- Closes one end of an air-cooled condenser core, ties its two headers to it, and mounts it in the machine. The same part serves top and bottom.
- Datum: middle of the core's outermost fin layer, on its crests; x along the layer, y with the air, z away from the core, in mm.
- Fin layer: 154 × 20, at z = 0.
- Header plugs: flat faces, 28 across, at z = 0, x = ±92.
- Bulkhead: face at y = −16, with M4 studs at x = ±50, z = 9 and nuts with 10 mm flanges.
- Fan shroud: lies under z = 0 and ends at y = 39; M4 screws at x = ±30, y = 29.
- Two plates carry core, shroud and fan, about 1.8 kg.
- Little air may slip past the core between bulkhead and shroud.
- Goes through the brazing furnace with the core; later damp, dusty air.
- 2,000 a year.

Everything this plate touches on the core lies in one plane, z = 0. A flat sheet clad with brazing filler therefore joins to the fins and both header plugs in the same furnace pass, with no filler to place. I use 1.5 mm 3003 brazing sheet, laser cut and bent. The finished core is dipped in epoxy against damp.

The middle is 155 mm wide, which covers the fins. It runs back to y = 39 and forward to the bulkhead, except for 3 mm beside the flange, so it roofs nearly all of the gaps before and behind the 20 mm core. Ears 26 mm deep reach out to x = ±104 over the header plugs.

At the front a flange 120 mm wide turns away from the core to a height of 15 mm. At z = 9 the nut's flange starts 4 mm up, 1 mm clear of the bend. The load is only 1.8 × 9.81 / 4 = 4.4 N a stud.

All holes are 5 mm for M4, because a brazed core varies a little. The plate is symmetrical about x = 0, so turned over it fits the other end.

The model, in CadQuery:

```python
"""End plate."""

import cadquery as cq

SKIN = 1
SHEET = 1.5
BULKHEAD_Y = 22
M4_WIDE = 5
CORE_AT = cq.Vector(0, 39, 142)
FIN_PITCH = 1.1
FIN_WALLS = 141
CORE_X = (FIN_WALLS - 1) * FIN_PITCH / 2
HEADER_X = 92
HEADER_BORE = 24
SHROUD_Y, SHROUD_SCREW, CORE_STUD, CORE_FLANGE = 78, (30, 68), (50, 9), (60, 15)

front, rear = BULKHEAD_Y + SKIN - CORE_AT.y, SHROUD_Y - CORE_AT.y
bend = 2 * SHEET  # outer radius of the fold

plate = (
    cq.Workplane("XY", origin=(0, rear, 0))
    .box(2 * CORE_X + 1, rear - front - bend, SHEET, centered=(True, False, False))
    .translate((0, -(rear - front - bend), 0))
)
ears = cq.Workplane("XY").box(
    2 * HEADER_X + HEADER_BORE, -2 * (front + bend), SHEET, centered=(True, True, False)
)  # ears that carry the headers
flange = (
    cq.Workplane("YZ")
    .moveTo(0, 0)
    .lineTo(front + bend, 0)
    .tangentArcPoint((-bend, bend))
    .lineTo(front, CORE_FLANGE[1])
    .lineTo(front + SHEET, CORE_FLANGE[1])
    .lineTo(front + SHEET, bend)
    .tangentArcPoint((SHEET, -SHEET))
    .lineTo(0, SHEET)
    .close()
    .extrude(CORE_FLANGE[0], both=True)
)

stud_holes = (
    cq.Workplane("XZ", origin=(0, front, 0))
    .pushPoints([(s * CORE_STUD[0], CORE_STUD[1]) for s in (-1, 1)])
    .circle(M4_WIDE / 2)
    .extrude(2 * SHEET, both=True)
)
screw_holes = (
    cq.Workplane("XY")
    .pushPoints([(s * SHROUD_SCREW[0], SHROUD_SCREW[1] - CORE_AT.y) for s in (-1, 1)])
    .circle(M4_WIDE / 2)
    .extrude(2 * SHEET, both=True)
)

result = plate.union(ears).union(flange).cut(stud_holes).cut(screw_holes)
```
